This part is the lower half of an air spring under a floating table top. A rolling diaphragm wraps over it, and air reaches the chamber above through it. Heights count from the crown.

- Stands on a tube of 50.8 mm outside and 48.66 mm bore, whose end is at -18 mm; lifts out by hand.
- Diaphragm: made for a 70 mm piston with a 3 mm edge radius. Its fold reaches down to -12.5 mm. Its inner bead, round a 17 mm hole, is 2.4 mm high and must be squeezed to 2.0 mm.
- A retainer with a 12.2 mm bore clamps the bead; its top is at +26 mm. On it lies a 6 mm stop key with a 10.5 mm wide slot, which must not turn, then an M12 nut 10.8 mm high.
- Air: from below by a G1/8 fitting with 6 mm of thread, through a porous disc 8.7 x 2 mm.
- Loads: 1.94 kN down; 2.25 kN pulling the key up at the upper stop.
- 600 a year.

Everything here is round about one axis except the key's seat, so I turn the piston in one piece from aluminium 6061-T6 and mill two flats.

The 70 mm skirt is 18 mm long, so the fold at -12.5 mm always has wall beside it. A spigot of 48.36 mm, 10 mm long, drops into the tube with 0.3 mm of play, and the skirt's lower face carries the load.

A 16 mm hub stands 2 mm above the crown. The retainer stops on it, metal to metal, so the bead is squeezed to 2.0 mm however hard the nut is tightened.

The M12 stem rises to 44.5 mm, just through the nut. Its flats, 10 mm apart, keep the key from turning. They start at 25 mm, 1 mm below the key, so the key sits on the retainer and not on their ends. A 5 mm air way leaves 57 mm² at the thread's root: 2250 / 57 = 40 MPa from the stop.

The port is 12 mm deep, so the disc lies at its bottom, 4 mm clear of the fitting.

The part in CadQuery (millimetres):

```python
"""Piston. Crown on z = 0. Air comes in from below by a G1/8 port and leaves through the M12 stem."""

import cadquery as cq

G18 = 9.73
G18_CORE = 8.8
G18_L = 8
EDGE = 0.5  # chamfer on turned edges
STROKE = 6
LEG_TOP = 666
PAD_T = 2
RING_H = 26
RING_Z = LEG_TOP + STROKE + PAD_T
CHAMBER_Z = RING_Z + RING_H
PISTON_D = 70
PISTON_TOP = 690
SKIRT = 18
GLAND_H = 2
HUB_D = 16
PISTON_R = 3
KEY_T = 6
STEM = 12
STEM_FLATS = 10
KEY_SEAT = 10
KEY_Z = CHAMBER_Z + KEY_SEAT + STROKE
STEM_L = KEY_Z + KEY_T + 12.5 - PISTON_TOP
FLATS_Z = KEY_Z - 1 - PISTON_TOP
RISER_BORE = 5
PORT_DEPTH = 12
TUBE_D, TUBE_T, SPIGOT_L = 50.8, 1.07, 10
SPIGOT_D = TUBE_D - 2 * TUBE_T - 0.3


def restrictor_port(face, way):
    """Points (r, z) of a G1/8 port in this face, from the air way outward; the restrictor lies at the end of its tapping hole."""
    floor, thread_end = face + way * PORT_DEPTH, face + way * G18_L
    return [(RISER_BORE / 2, floor + way * 0.3 * (G18_CORE - RISER_BORE)), (G18_CORE / 2, floor), (G18_CORE / 2, thread_end), (G18 / 2, thread_end), (G18 / 2, face)]


r, spigot, stem, riser, end = PISTON_D / 2, SPIGOT_D / 2, STEM / 2, RISER_BORE / 2, -SKIRT - SPIGOT_L
piston = (
    cq.Workplane("XZ")
    .moveTo(spigot - EDGE, end)
    .lineTo(spigot, end + 1)
    .lineTo(spigot, -SKIRT)
    .lineTo(r - EDGE, -SKIRT)
    .lineTo(r, EDGE - SKIRT)
    .lineTo(r, -PISTON_R)
    .tangentArcPoint((r - PISTON_R, 0), relative=False)
    .lineTo(HUB_D / 2, 0)
    .lineTo(HUB_D / 2, GLAND_H)
    .lineTo(stem, GLAND_H)
    .lineTo(stem, STEM_L - 1.2)
    .lineTo(stem - 1.2, STEM_L)
    .lineTo(riser, STEM_L)
    .polyline(restrictor_port(end, 1), includeCurrent=True)
    .close()
    .revolve(360, (0, 0, 0), (0, 1, 0))
)

# flats for the stop key
flats = (
    cq.Workplane("XY", origin=(0, 0, FLATS_Z))
    .rarray(1, STEM_FLATS + STEM, 1, 2)
    .rect(STEM, STEM)
    .extrude(STEM_L)
)

result = piston.cut(flats)
```
